This housing surrounds a turning disc that keeps test cards at 37 °C, and guides each card out under an optical reader. Take the disc's axis and the top of four posts as datum. The posts stand at radius 122, at 30°, 127°, 207° and 297°, and take M4 screws from above through a flat lid whose underside lies at height 16.5. The lid is heated, to 45 °C at most, and a cut-out stops it at 60 °C. The disc is 208 in diameter, at heights 5.5 to 15.5, on a hub 34 across. Cards 20 wide and 4.5 thick lie on it at 10.4 and reach out to radius 110. They enter at 72°, pushed by a hook 9 wide that reaches in to radius 110 with its underside at 7, and leave at 0°. The reader block sits at height 25, from radius 132 outward and 34 wide, held from below by two M3 screws at radius 141, 14 either side. A flat foam ring is glued underneath. 400 a year.

Wall, card channel, reader seat and screw lugs must sit true to each other, so I make them one ABS moulding, open side up. ABS also conducts little heat and is comfortable at 37 °C, and against the lid's 45 °C too; even the cut-out's 60 °C is well below the 80 °C or so at which it starts to give.

The wall is 3 mm thick at its foot with an inner radius of 112, which leaves the card ends 2 mm in the middle and 1.6 mm at their corners. The floor is 3 mm thick, 2.5 mm under the disc. The outgoing channel is 20.8 mm wide, 0.8 more than a card, with a flared mouth. Its floor lies at 9.9, half a millimetre below the disc's, so a card steps down instead of catching. Ramps beside the channel catch the corners of cards that hang low as they turn past. The way in is cut down to 5, 2 mm under the hook.

The channel runs out to radius 181 and is cored from below to keep its floor at 3 mm. The reader's seat rises on both sides of it. Four lugs with short webs carry the lid's screws. Most upright walls have 0.7° of draft.

The part in CadQuery (millimetres):

```python
"""Incubator tub. The disc's axis is z, and the posts' tops lie at z = 217; x points along the way out.
LOAD_ANGLE, READ_ANGLE and TUB_LUGS are the analyzer's angles, 198 degrees more than the brief's."""

import math
import cadquery as cq

MOULD_DRAFT, SHUT_DRAFT = 0.7, 3  # of moulded walls; of the edges along which a mould's halves shut on each other
CARD_W = 20
LOAD_ANGLE = 270
READ_ANGLE = 198
DISC_D = 208
DISC_FLOOR = 227.4
DISC_SLOT = 20.8
READ_FLOOR, FLARE, READ_RAMP = DISC_FLOOR - 0.5, (8, 2), (6, 1.5)  # a card steps down from the disc to the way out, into a flared mouth
HUB_FLANGE = 34
TUB_R = (112, 115)
TUB_Z = (217, 220, 233.5)
TUB_LUG_R = 122
TUB_LUGS = (45, 135, 228, 325)
READ_R, READ_BED, HEAD_Z, HEAD_SCREWS = 141, 181, 242, 14
HEAD_PROFILE = ((-9, 0), (52, 0), (52, 23.08), (27.48, 47.6), (-9, 47.6))
CLEARANCE = {2.9: 3.4, 3: 3.4, 4: 4.5, 4.8: 5.5, 5: 5.5, 6: 6.6}


def polar(r, degrees):
    return r * math.cos(math.radians(degrees)), r * math.sin(math.radians(degrees))


def tan(degrees):
    return math.tan(math.radians(degrees))


def drafted(x0, x1, y0, y1, z0, z1):
    """A block from z0 up to z1, narrowing by the mould's draft."""
    return (
        cq.Workplane("XY", origin=((x0 + x1) / 2, (y0 + y1) / 2, z0))
        .rect(x1 - x0, y1 - y0)
        .extrude(z1 - z0, taper=MOULD_DRAFT)
    )


def drafted_round(d, spots, z0, z1):
    """Round posts from z0 to z1, narrowing by the mould's draft."""
    height = abs(z1 - z0)
    cone = cq.Solid.makeCone(
        d / 2, d / 2 - height * tan(MOULD_DRAFT), height, cq.Vector(0, 0, 0), cq.Vector(0, 0, 1 if z1 > z0 else -1)
    )
    return cq.Workplane("XY", origin=(0, 0, z0)).pushPoints(spots).eachpoint(lambda loc: cone.moved(loc), True)


LUG_SPOTS, LUG_D = [polar(TUB_LUG_R, a - READ_ANGLE) for a in TUB_LUGS], 11
TUB_WALL = TUB_R[1] - TUB_R[0]


def read_bed_hollow():
    x0, x1 = DISC_D / 2 + 1 + TUB_WALL, READ_BED + 5
    return (
        cq.Workplane("XY", origin=((x0 + x1) / 2, 0, TUB_Z[0]))
        .placeSketch(cq.Sketch().rect(x1 - x0, DISC_SLOT).vertices().fillet(2))
        .extrude(READ_FLOOR - TUB_WALL - TUB_Z[0], taper=SHUT_DRAFT)
        .faces(">Z")
        .edges()
        .fillet(TUB_WALL / 2)
    )


(inner_r, outer_r), (low, floor, rim), lean = TUB_R, TUB_Z, tan(MOULD_DRAFT)
channel, side, start = DISC_SLOT / 2, DISC_SLOT / 2 + TUB_WALL + 0.4, DISC_D / 2 + 1
head_spots = [(READ_R, -HEAD_SCREWS), (READ_R, HEAD_SCREWS)]


def way_out(half, z, x0, x1):
    top = half + (HEAD_Z - z) * lean
    return (
        cq.Workplane("YZ", origin=(x0, 0, 0))
        .polyline([(half, z), (top, HEAD_Z + 1), (-top, HEAD_Z + 1), (-half, z)])
        .close()
        .extrude(x1 - x0)
        .faces("<Z")
        .edges("|X")
        .fillet(channel - CARD_W / 2)
    )


tub = (
    cq.Workplane("XZ")
    .polyline(
        [
            (HUB_FLANGE / 2 + 2, low),
            (outer_r, low),
            (outer_r - (rim - low) * lean, rim),
            (inner_r + (rim - floor) * lean, rim),
            (inner_r, floor),
            (HUB_FLANGE / 2 + 2, floor),
        ]
    )
    .close()
    .revolve(360, (0, 0, 0), (0, 1, 0))
    .edges(cq.selectors.RadiusNthSelector(1))  # the foot of the inner wall
    .fillet(TUB_WALL / 2)
)
tub = tub.union(drafted_round(LUG_D, LUG_SPOTS, low, rim))
for a in TUB_LUGS:
    rib = drafted(outer_r - 1, TUB_LUG_R - 3, -1.5, 1.5, low, rim)
    tub = tub.union(rib.rotate((0, 0, 0), (0, 0, 1), a - READ_ANGLE))
for near, top in ((start, READ_FLOOR), (inner_r + 0.3, rim)):
    tub = tub.union(drafted(near, READ_BED, -side, side, low, top))
tub = tub.union(
    drafted(READ_R + HEAD_PROFILE[0][0], READ_BED - 0.21, 0.21 - side, side - 0.21, rim, HEAD_Z)
)  # the optical head's seat
tub = tub.union(drafted_round(7.4, head_spots, low, HEAD_Z))

tub = tub.cut(way_out(channel, READ_FLOOR, start - 1, READ_BED + 1))  # the way out, under the optics
mouth_near, mouth_far = inner_r - 2, inner_r - 2 + 1.5 * FLARE[0]
mouth = (
    cq.Workplane("XY", origin=(0, 0, READ_FLOOR))
    .polyline(
        [
            (mouth_near, -channel - FLARE[1]),
            (mouth_far, -channel + FLARE[1] / 2),
            (mouth_far, channel - FLARE[1] / 2),
            (mouth_near, channel + FLARE[1]),
        ]
    )
    .close()
    .extrude(rim - READ_FLOOR, taper=-MOULD_DRAFT)
)
tub = tub.cut(mouth)
way_in = way_out(channel + 2, floor + 2, inner_r - 5, inner_r + 5)
tub = tub.cut(way_in.rotate((0, 0, 0), (0, 0, 1), LOAD_ANGLE - READ_ANGLE))  # the way in
tub = tub.cut(read_bed_hollow())
for flank in (-1, 1):  # the cards overhang the disc, and meet the bed on a ramp if they hang low
    ramp = (
        cq.Workplane("YZ", origin=(start - 1, 0, 0))
        .polyline(
            [
                (flank * (side - READ_RAMP[0]), READ_FLOOR),
                (flank * side, READ_FLOOR),
                (flank * side, READ_FLOOR - READ_RAMP[1]),
            ]
        )
        .close()
        .extrude(inner_r - 1.2 - (start - 1))
    )
    tub = tub.cut(ramp)
for d, spots, top in ((CLEARANCE[4], LUG_SPOTS, rim), (CLEARANCE[3], head_spots, HEAD_Z)):
    tub = tub.cut(drafted_round(d + 2 * (top - low) * lean, spots, top, low))

result = tub
```
